- Three of these under a surveying instrument let a turning plate in the levelling base grip it and pull it down onto its seat.
- Datum: the instrument's flat underside, with a hole tapped M4, 7.2 mm deep, for each foot. Depths are downward.
- The foot passes an 8 mm hole in the base's floor, which is 4 mm thick.
- Lock plate: 304 stainless, 2.28 mm thick. It has an 8.8 mm hole that leads into a slot 4.9 mm wide, and moves sideways from hole to slot.
- Before locking, the plate's lower face is at 8.25 mm. The foot must lift it to 7.95 mm, against a spring.
- Pull: 120 N shared by three feet, 40 N each.
- Rain and grit; locked several times a day.
- 9,000 a year.

The plate has to climb 0.3 mm as it slides, so the foot's head carries a ramp. It is a cone 0.5 mm high, from 7.5 mm across to 5.5 mm. The slot's edges run up it onto a narrow flat and stay there, so vibration does not push the plate back.

Above the head a neck of 4.6 mm runs in the 4.9 mm slot. It is 3.15 mm long, which leaves 0.9 mm over the plate. The 7.5 mm head passes both the floor's hole and the plate's.

All of it is round and can be turned from 303 stainless bar, which needs no coating that the plate could scrape off. The plate is stainless too, and the two gall if they slide dry, so the head is greased at assembly, and again whenever grit is wiped off it. The foot screws in by an M4 thread until its shoulder meets the underside. The weakest section is the thread relief, 2.9 mm across: 40 N / 6.6 mm² = 6 MPa from the pull. The plate also pushes sideways as it climbs: on the cone's slope of 0.5, with dry friction of 0.3, by up to 40 N × 0.8 / 0.85 = 38 N, 8.25 mm below the shoulder. Even if the shoulder took none of that, the relief would see 38 N × 8.25 mm / 2.39 mm³ = 131 MPa in bending, 137 MPa in all; 303 yields at about 240 MPa. A 2 mm cross hole takes a tommy bar for tightening.

The part in CadQuery (millimetres):

```python
"""Locking foot, head down. z runs upward from the tripod's face; the instrument's flat underside is at z = 44, so a depth below it is 44 - z."""

import cadquery as cq

SEAT_Z = 44.0  # tripod face to the instrument's seat
LOCK_PLATE_Z = 36.05

# Half a section through the z axis, from (radius, z) corners.
profile = [
    (0, 33.4),
    (7.5 / 2 - 0.3, 33.4),
    (7.5 / 2, 33.4 + 0.3),
    (7.5 / 2, 35.55),
    (5.5 / 2, LOCK_PLATE_Z),
    (4.6 / 2, LOCK_PLATE_Z),
    (4.6 / 2, 39.2),
    (7.5 / 2, 39.2),
    (7.5 / 2, SEAT_Z - 0.3),
    (7.5 / 2 - 0.3, SEAT_Z),
    (2.9 / 2, SEAT_Z),
    (2.9 / 2, 45.3),
    (4 / 2, 45.3),
    (4 / 2, 50 - 0.3),
    (4 / 2 - 0.3, 50),
    (0, 50),
]

piece = cq.Workplane("XZ").polyline(profile).close().revolve(360, (0, 0), (0, 1))

tommy_hole = cq.Workplane("YZ", origin=(0, 0, 41.6)).circle(2 / 2).extrude(7.5, both=True)

result = piece.cut(tommy_hole)
```
